- Round trim for the flat flanks of a patrol robot's camera head, one on each side. It carries no load beyond a careless hand.
- The flank is a plastic wall 3 mm thick, flat for at least 50 mm round the disc's centre.
- Three 3.4 mm holes on a 56 mm circle, one of them straight up, take 2.9 x 9.5 mm tapping screws from inside the head.
- No screw may show outside, and nothing sharp may face passers-by.
- Outdoors, in a dark colour that differs from the head's. 200 a year.

Screws from inside leave the outer face plain, so the disc needs blind bosses behind it. A 9.5 mm screw through the 3 mm wall bites 6.5 mm; the pilots are 2.3 mm wide and 9 mm deep, so it cannot bottom or break through the face.

That depth sets the height. With 2.5 mm of face over 11.5 mm bosses, the disc stands 14 mm high. At 80 mm across it stays well inside the flat part of the flank, and its rim meets the wall all round. The outer edge is rounded to 4 mm for passing hands.

It is a hollow cup with a 2.5 mm rim, because a solid disc would only add weight to a head that has to turn and tilt. Printed in PA12 powder, cup and bosses come out in one piece without a mould, and paint gives the dark colour. The same disc fits both sides.

The model, in CadQuery:

```python
"""Side disc."""

from math import cos, radians, sin
import cadquery as cq


def sind(angle):
    return sin(radians(angle))


def cosd(angle):
    return cos(radians(angle))


def ring_of(count, diameter, start=0):
    return [(diameter / 2 * cosd(start + k * 360 / count), diameter / 2 * sind(start + k * 360 / count)) for k in range(count)]


PILOT = {2.9: 2.3, 3.5: 2.8}
WALL = 2.5  # plastic covers
DISC_D, DISC_T, DISC_SCREWS = 80, 14, ring_of(3, 56, 90)


def make_side_disc():
    r = DISC_D / 2
    cavity = cq.Workplane("XY").circle(r - WALL).extrude(DISC_T - WALL).faces(">Z").edges().fillet(1.5)
    disc = cq.Workplane("XY").circle(r).extrude(DISC_T).faces(">Z").edges().fillet(4).cut(cavity)
    bosses = cq.Workplane("XY").pushPoints(DISC_SCREWS).circle(7 / 2).extrude(DISC_T - WALL)
    holes = cq.Workplane("XY").pushPoints(DISC_SCREWS).circle(PILOT[2.9] / 2).extrude(9)
    return disc.union(bosses).cut(holes)


result = make_side_disc()
```
